Each rotor drive of a toy quadcopter needs a frame that holds motor and rotor shaft 11.25 mm apart, within the 0.1 mm that the gears forgive, under 6.7 mN·m and 0.6 N of upward thrust at 6,000 rpm. Origin is the rotor axis on the body's seam, x outward: two bushes (2 mm bore, 4 mm outside, 2 mm long) have outer faces at z −6.4 and 21.5, where turning hubs rub, and the 8.5 × 20 mm motor stands at x −11.25, front face at z −5.3, inserted from above with a 4.1 mm pinion on it. The pod offers ledges at z −3 at 0° and ±95° beyond radius 11.2, 1.16 mm dowels at radius 11.5 and ±95°, and 1.4 mm screws at (−15.6, ±6.8), with a cover pressing at z −2, whose 5.97 mm hole on the rotor axis, at z 8.55 to 9.5, must centre on the frame and steady it; a lens tab at x −20, z −5 must be held down. It works in damp air; 400,000 a year.

The gear centres must hold in damp air, so I choose PP with 30 % glass: stiff, and it hardly takes up water. One moulding forms both the motor's seat and the bushes' seats, so their distance doesn't depend on an assembly.

The tube is 27.5 mm long and 5.6 mm across at its top. Each bush is pressed into a 3.96 mm seat against a shoulder and stands 0.2 mm proud, so the hubs rub on bronze and not on plastic.

Three ribs grip the motor over 7 mm with 0.09 mm of interference. Between them the bore is relieved by 0.2 mm, so the thin wall can spring. The socket's floor has a 6.6 mm hole that lets the pinion through.

A 1 mm thick ring fills the gap between ledges and cover. Spokes with gussets up to z 4.5 brace the tube against rocking. A short rib reaches down to the lens tab.

The model, in CadQuery:

```python
"""Carrier."""

import math
import cadquery as cq

ROTOR_PITCH = 160
ARM = ROTOR_PITCH / math.sqrt(2)
STOUT_WALL = 1.1
DRAFT = 0.6  # degrees, on bosses, ribs and cored holes
PLAY = 0.1
CLEARANCE = 1.6
BOSS = 3.2
POD_SCREW = (97.5, 6.8)
LEDGE_ANGLES = (0, 95, -95)
DOWEL = 1.2
DOWEL_R = 11.5
MODULE = 0.3
PINION_TEETH = 11
GEAR_TEETH = 64
CENTRES = MODULE * (PINION_TEETH + GEAR_TEETH) / 2
MOTOR_D = 8.5
MOTOR_L = 20
MOTOR_Z = -5.3
GEAR_HUB_Z = (-10.4, -6.8)
BUSH_D, BUSH_L, BUSH_PROUD = 4, 2, 0.2  # oil-filled bush, 2 x 4 x 2
END_PLAY = 0.4  # shaft, gear hub, propeller hub, bushes and tube stray by 0.3 at worst, and the warm tube grows 0.03
BUSH_PRESS = 0.04
MOTOR_PRESS = 0.09
MOTOR_RIBS, MOTOR_RELIEF = 3, 0.2  # the motor is gripped by ribs, between which its socket's wall springs
FRAME_Z, FRAME_R, FRAME_SPOKE, GUSSET_TOP = (-3, -2), (11, 12.6), 1.8, 4.5  # the carrier's spoked ring
TUBE_D, SOCKET_D, SOCKET_TOP = 5.6, 10.7, 2.5
PROP_TOP = 32.5
HUB_L = 11
BUSH_Z = (GEAR_HUB_Z[1] + END_PLAY, PROP_TOP - HUB_L)
TUBE_Z = (BUSH_Z[0] + BUSH_PROUD, BUSH_Z[1] - BUSH_PROUD)
LENS_AT, LENS_SIZE, LENS_TOP = 76, (32, 8.6, 3), -5


def tan(degrees):
    return math.tan(math.radians(degrees))


def polar(radius, degrees):
    return radius * math.cos(math.radians(degrees)), radius * math.sin(math.radians(degrees))


def both(x, y):
    return [(x, y), (x, -y)]


def rib(at, root, tip, length, thick=STOUT_WALL):
    """A drafted rib along z, with its length along x."""
    grow = 2 * abs(tip - root) * tan(DRAFT)
    return (
        cq.Workplane(origin=(*at, root))
        .rect(length + grow, thick + grow)
        .workplane(offset=tip - root)
        .rect(length, thick)
        .loft(ruled=True)
    )


def dowel_places():
    return [polar(DOWEL_R, angle) for angle in LEDGE_ANGLES[1:]]


def gusset(angle):
    """A rib on a spoke, from the lower half of the tube down to the ring."""
    blade = rib((FRAME_R[0] / 2, 0), FRAME_Z[1] - 0.2, GUSSET_TOP, FRAME_R[0] - 2)
    end = FRAME_R[0] - 1
    slope = (GUSSET_TOP - FRAME_Z[1]) / (end - TUBE_D / 2)
    below = (
        cq.Workplane("XZ")
        .polyline([(0, FRAME_Z[1] - 1), (end + 1 / slope, FRAME_Z[1] - 1), (0, FRAME_Z[1] + slope * end)])
        .close()
        .extrude(STOUT_WALL, both=True)
    )
    return blade.intersect(below).rotate((0, 0, 0), (0, 0, 1), angle)


def motor_seat():
    """The room for the 8520 motor: three ribs grip it over the socket's whole depth."""
    r = (MOTOR_D - MOTOR_PRESS) / 2
    relief = r + MOTOR_RELIEF
    room = (
        cq.Workplane("XZ")
        .polyline([(0, MOTOR_Z), (relief, MOTOR_Z), (relief + (SOCKET_TOP - MOTOR_Z) * tan(DRAFT), SOCKET_TOP), (0, SOCKET_TOP)])
        .close()
        .revolve(360, (0, 0, 0), (0, 1, 0))
    )
    ribs = cq.Workplane().polarArray(r, 0, 360, MOTOR_RIBS).box(1, 1, 2 * MOTOR_L)
    grip = (
        cq.Workplane("XZ")
        .polyline([(0, MOTOR_Z - 1), (r - 0.9, MOTOR_Z - 1), (r - 0.9, MOTOR_Z), (r, MOTOR_Z), (r, SOCKET_TOP - 0.8), (r + 0.22, SOCKET_TOP), (0, SOCKET_TOP)])
        .close()
        .revolve(360, (0, 0, 0), (0, 1, 0))
    )
    return room.cut(ribs).union(grip)


low, high = FRAME_Z
motor, ear = (-CENTRES, 0), (POD_SCREW[0] - ARM, POD_SCREW[1])
toe = (LENS_AT + LENS_SIZE[0] / 2 - ARM, -CENTRES - MOTOR_D / 2)

frame = cq.Workplane(origin=(0, 0, low))
carrier = frame.circle(FRAME_R[1]).circle(FRAME_R[0]).extrude(high - low)
for angle in (*LEDGE_ANGLES, 180):
    spoke = frame.box(FRAME_R[0] + 0.5, FRAME_SPOKE, high - low, centered=(False, True, False))
    carrier = carrier.union(spoke.rotate((0, 0, 0), (0, 0, 1), angle))
for x, y in both(*ear):
    reach = math.hypot(x - motor[0], y)
    turn = math.degrees(math.atan2(y, x - motor[0]))
    arm = (
        cq.Workplane(origin=((x + motor[0]) / 2, y / 2, low))
        .slot2D(reach + BOSS + 0.2, BOSS + 0.2, turn)
        .extrude(high - low)
    )
    carrier = carrier.union(arm)
carrier = (
    carrier
    .union(frame.pushPoints(dowel_places()).circle(DOWEL / 2 + 1).extrude(high - low))
    .cut(frame.pushPoints(both(*ear)).circle(CLEARANCE / 2).extrude(high - low))
    .cut(frame.pushPoints(dowel_places()).circle((DOWEL + PLAY) / 2).extrude(high - low))
)

middle = (low + high) / 2
for at, d, ends in (((0, 0), TUBE_D, TUBE_Z), (motor, SOCKET_D, (MOTOR_Z - 1, SOCKET_TOP))):
    wide = d / 2 + (ends[1] - middle) * tan(DRAFT)
    carrier = carrier.union(
        cq.Workplane("XZ", origin=(*at, 0))
        .polyline([(0, ends[0]), (wide - 0.1, ends[0]), (wide, middle), (d / 2, ends[1]), (0, ends[1])])
        .close()
        .revolve(360, (0, 0, 0), (0, 1, 0))
    )

carrier = carrier.union(rib((-CENTRES / 2 + 0.8, 0), middle, SOCKET_TOP - 0.2, 5))
for angle in LEDGE_ANGLES:
    carrier = carrier.union(gusset(angle))
for z in (LENS_TOP, high):  # on the lens's tab
    carrier = carrier.union(rib((sum(toe) / 2, 0), middle, z, toe[1] - toe[0]))

# the bushes' seats, with lead-ins
r, seat = BUSH_D / 2 - BUSH_PRESS / 2, BUSH_L - BUSH_PROUD
bore = (
    cq.Workplane("XZ")
    .polyline([
        (0, TUBE_Z[0]), (r + 0.15, TUBE_Z[0]), (r, TUBE_Z[0] + 0.3), (r, TUBE_Z[0] + seat), (r - 0.55, TUBE_Z[0] + seat),
        (r - 0.33, TUBE_Z[1] - seat), (r, TUBE_Z[1] - seat), (r, TUBE_Z[1] - 0.3), (r + 0.15, TUBE_Z[1]), (0, TUBE_Z[1]),
    ])
    .close()
    .revolve(360, (0, 0, 0), (0, 1, 0))
)
carrier = carrier.cut(bore).cut(motor_seat().translate((*motor, 0)))

result = carrier
```
